This wheel sits on the end of a milling machine's feed screw. It turns the screw by hand, and under power it links the screw to the drive through an index plunger.

Datum: the shaft's 16 mm shoulder, positive outward. The shaft is 12 mm, 19.5 mm long, with a 4 × 4 × 16 key sunk 2.5 mm and centred at 9.5. An M5 screw with a 16 mm washer holds the wheel against the shoulder. At −0.8 lies the drive's collar, with 7 mm holes on a 40 mm circle.

Bought parts to carry: a plunger with M12 × 1.5 thread 20 mm long, 14 mm hexagon, 6 mm pin and 6 mm travel, whose drawn-back pin must clear the collar; and a fold-away handle with an M8 stud 11 mm long and a 16 mm base.

The drive slips at 3.5 N m. Hand feed takes 1.8 N m and should need less than 50 N. Oily hands, outdoor use, 40 a year.

Hand force sets the radius. With the handle at 47 mm, 1.8 N m needs 38 N. A 120 mm wheel leaves room for the handle's base inside the rim.

The plunger sets the thickness. Its hole lies 20 mm from the axis, in a boss 60 mm across and 20 mm thick. The threaded body then ends flush with the back face: the pin clears the collar when drawn and enters it by 5.2 mm when released. The rim needs only 12 mm for the handle's stud. The boss is also 0.5 mm longer than the shaft end, so the washer clamps the wheel and not the shaft.

Aluminium 6061 is strong enough at the key. The force is 3.5 N m / 6 mm = 583 N, on 12 × 1.5 mm of flank, or 32 MPa.

The wheel is turned from a sawn disc, broached and tapped. Edges have 2 mm chamfers for the hand, and a red powder coat makes the turning part easy to see.

The model, in build123d:

```python
"""Handwheel."""

import math
from build123d import *

POINT = 0.3  # a drill's point, in diameters
LEAD_IN = 0.5
END_D = 12
CLUTCH_R = 20
CLUTCH_COUNT = 4
HAND_D = 120
HAND_L = 20
HAND_RIM = 12
HAND_BOSS = 60
HANDLE_R = 47
HAND_KEY = (4, 4, 16, 2.5)
DOWN = (0, 0, -1)


def ring_of(circle, count, start=0, centre=(0, 0)):
    """Points spaced evenly on a circle of that diameter."""
    turns = [math.radians(start + 360 * k / count) for k in range(count)]
    return [(centre[0] + circle / 2 * math.cos(t), centre[1] + circle / 2 * math.sin(t)) for t in turns]


def facing(point, way):
    """The place of a piece whose z axis points that way."""
    return Location(Plane(origin=point, z_dir=way))


def stepped(start, steps, inside=False, edge=LEAD_IN):
    """Half the outline of a shaft or bore from (diameter, end) steps, with a chamfer on each standing corner."""
    side, points = (-1 if inside else 1), []
    for k, (d, end) in enumerate(steps):
        r = d / 2
        before = min(edge, side * (d - steps[k - 1][0]) / 4) if k else edge
        after = min(edge, side * (d - steps[k + 1][0]) / 4) if k + 1 < len(steps) else edge
        points += [(r - side * before, start), (r, start + before)] if before > 0 else [(r, start)]
        points += [(r, end - after), (r - side * after, end)] if after > 0 else [(r, end)]
        start = end
    return points


def revolved(outside, inside=()):
    """A solid of revolution about z from its outer and inner half outlines, both listed upward."""
    core = list(inside) or [(0, outside[0][1]), (0, outside[-1][1])]
    with BuildPart() as solid:
        with BuildSketch(Plane.XZ):
            Polygon(*outside, *reversed(core), align=None)
        revolve(axis=Axis.Z)
    return solid.part


def holes(points, way, *steps, lead=0, pointed=False):
    """Sinks a hole of (diameter, depth) steps from each point into the piece being built."""
    outline, top = ([(steps[0][0] / 2 + lead, 0)] if lead else []), lead
    for d, depth in steps:
        outline += [(d / 2, top), (d / 2, depth)]
        top = depth
    tool = revolved(outline, [(0, 0), (0, top + pointed * POINT * steps[-1][0])])
    with Locations(*[facing(p, way) for p in points]):
        add(tool, mode=Mode.SUBTRACT)


def key_top(d, key):
    """How far a hub's keyway reaches from the axis."""
    return d / 2 - key[3] + key[1] + 0.3


def keyway(d, start, end, key):
    with Locations((0, 0, start)):
        Box(key_top(d, key), key[0], end - start, align=(Align.MIN, Align.CENTER, Align.MIN), mode=Mode.SUBTRACT)


CLUTCH_AT = ring_of(2 * CLUTCH_R, CLUTCH_COUNT, 45)
HAND_STEPS = [(HAND_D, HAND_RIM), (HAND_BOSS, HAND_L)]
HAND_EDGE = 2
PLUNGER_AT, HANDLE_AT = CLUTCH_AT[0], (-HANDLE_R, 0)

with BuildPart() as wheel:
    add(revolved(stepped(0, HAND_STEPS, edge=HAND_EDGE), stepped(0, [(END_D, HAND_L)], inside=True)))
    keyway(END_D, 0, HAND_L, HAND_KEY)
    holes([(*PLUNGER_AT, HAND_L)], DOWN, (12, HAND_L))  # M12 x 1.5 for the index plunger
    holes([(*HANDLE_AT, HAND_RIM)], DOWN, (8, HAND_RIM))  # for the handle

result = wheel.part
```
